Job: carry a toy aircraft's propeller on a thin steel shaft, so that a parent can change the propeller with a screwdriver.

Zero is the top of the shaft's collar, which is 3.2 mm across; heights run upward in mm. Above it the shaft has a knurled seat, 2.0 in diameter, up to 6.4. The propeller's hub has a pocket, 4.95 across with two flats 3.95 apart at its top, open from 7.4 and closed at 13.2, where the hub's floor rests on your part. A 1.7 mm screw comes down through that floor and reaches 9.4. Between 2 and 3 the part turns inside a 10 mm hole in the body, which is also the motor's air inlet, so leave at least 2 mm all round.

The drive gives 5.4 mN m and the propeller pulls up with 0.52 N. Make 800,000 a year.

Two joints meet here: a permanent one to the shaft and one that is undone often. I mould the sleeve in acetal, which takes the knurl's bite and a thread-forming screw in the same piece.

From below, a 1.95 mm bore presses onto the shaft's whole seat, with a small cone to start it. From above, a 1.35 mm pilot takes 3.8 mm of screw. The two holes end 1.6 mm apart, so the screw never meets the shaft.

The top 6 mm carries two flats, 3.8 mm apart. They take the torque, so the screw only clamps and can't be wound loose by either direction of rotation. With 0.15 mm of play the propeller slips on by hand, helped by a chamfer.

The body is 5 mm across at its upper end and 5.15 at the foot, from draft. That leaves about 2.4 mm of air all round in the body's hole.

The model, in build123d:

```python
"""Propeller sleeve. Heights here run up from the floor under the aircraft; the top of the shaft's collar, zero in the brief, is at z = 32.8."""

import math
from build123d import *

DRAFT = 1
SEAT_DRAFT = 0.6
BIG_PILOT = 1.35
PROP_SCREW = 5
BUSH_LONG = 2.5
BUSH_Z = (9.5, 29.5)
END_PLAY = 0.2  # at each bush
SHAFT_Z = 5.2
SHAFT_LONG = 34
SHAFT_D = 2
COLLAR_HIGH = 0.6
KNURL_BITE = 0.05
COLLAR_Z = BUSH_Z[1] + BUSH_LONG + END_PLAY
SLEEVE_Z, SLEEVE_TOP, SLEEVE_D, SLEEVE_FLATS, FLATS_Z = COLLAR_Z + COLLAR_HIGH, 46, 5, 3.8, 40
HUB_FLOOR = 1.2


def tan(degrees):
    return math.tan(math.radians(degrees))


def peg(d, free, root, draft=DRAFT):
    """A drafted round boss or core pin on the z axis, d across at its free end."""
    wide = d + 2 * abs(root - free) * tan(draft)
    return Solid.make_cone(wide / 2, d / 2, abs(root - free), Plane((0, 0, root), z_dir=(0, 0, free - root)))


def rod(d, z0, z1):
    return Solid.make_cylinder(d / 2, z1 - z0, Plane.XY.offset(z0))


def rib(long, wide, free, root, oval=False, draft=DRAFT):
    """A drafted rib or blade of steel about the z axis, long by wide at its free end."""
    grow = 2 * abs(root - free) * tan(draft)
    with BuildPart() as blade:
        with BuildSketch(Plane((0, 0, root), (1, 0, 0), (0, 0, free - root))):
            (SlotOverall if oval else Rectangle)(long + grow, wide + grow)
        extrude(amount=abs(root - free), taper=draft)
    return blade.part


def flatted(play):
    """The top of the propeller sleeve with its two flats, grown by the play."""
    with BuildPart() as drive:
        add(peg(SLEEVE_D - 0.2 + play, SLEEVE_TOP, FLATS_Z, SEAT_DRAFT))
        add(rib(2 * SLEEVE_D, SLEEVE_FLATS + play, SLEEVE_TOP, FLATS_Z, draft=SEAT_DRAFT), mode=Mode.INTERSECT)
    return drive.part


with BuildPart() as sleeve:
    add(flatted(0))
    chamfer(sleeve.edges().group_by(Axis.Z)[-1], 0.3)
    add(peg(SLEEVE_D, FLATS_Z, SLEEVE_Z, SEAT_DRAFT))
    add(rod(SHAFT_D - KNURL_BITE, SLEEVE_Z, SHAFT_Z + SHAFT_LONG + 0.6), mode=Mode.SUBTRACT)
    add(peg(SHAFT_D - KNURL_BITE, SLEEVE_Z + 0.4, SLEEVE_Z, 25), mode=Mode.SUBTRACT)
    add(rod(BIG_PILOT, SLEEVE_TOP + HUB_FLOOR - PROP_SCREW - 0.8, SLEEVE_TOP), mode=Mode.SUBTRACT)

result = sleeve.part
```
